- A spacer that sets how far an autoclave's lid gasket is squeezed, whoever tightens the screws.
- It sits between the lid's flat underside and a flat steel clamp ring, round one M4 screw.
- The gasket's sealing land is 3 mm thick and wants 15 to 20% squeeze. Beside the screw the gasket is 2.3 mm thick and should stay loose.
- It stands in a 7.4 mm hole in the gasket.
- Load: all of the screw's pull. A stainless M4 screw yields at about 4 kN (8.8 mm² × 450 MPa), and the spacer must not crush before that.
- Steam at 135 °C, saline and ethanol reach it.
- Twelve per lid, 3,600 a year.

The height does the work: 2.5 mm takes a 3 mm land down by 0.5 mm, or 17%. An error of 0.05 mm either way still gives 15 to 18%, which a lathe holds easily. It also leaves 0.2 mm over the 2.3 mm part of the gasket, so that part stays loose.

The sleeve is 7 mm outside and 4.5 mm inside, with 0.2 mm all round in the gasket's hole and 0.25 mm round the screw. Its section is π / 4 × (7² − 4.5²) = 22.6 mm². The screw's 4 kN puts 177 MPa on it, just under the roughly 200 MPa at which 316L yields. At 6 mm outside the stress would be over 320 MPa, and a hard-tightened screw would shorten it.

It is turned from 316L bar and tumbled, because a burr on either end would add to the height. The grade stands salt better than 304, but saline left to sit in this crevice at 135 °C can still pit and crack it. So a spill is rinsed off the lid with clean water before the next cycle, and any pitted sleeve is replaced when the gasket is changed.

The model, in OpenSCAD:

```openscad
// Limiter.

$fn = 96;

CLEAR = 4.5;
LIMITER_D = 7;
LIMITER_H = 2.5;  // sleeves that set the gasket's squeeze
eps = 0.01;

inside = CLEAR;
outside = LIMITER_D;
high = LIMITER_H;

difference() {
    cylinder(d = outside, h = high);
    translate([0, 0, -eps])
        cylinder(d = inside, h = high + 2 * eps);
}
```
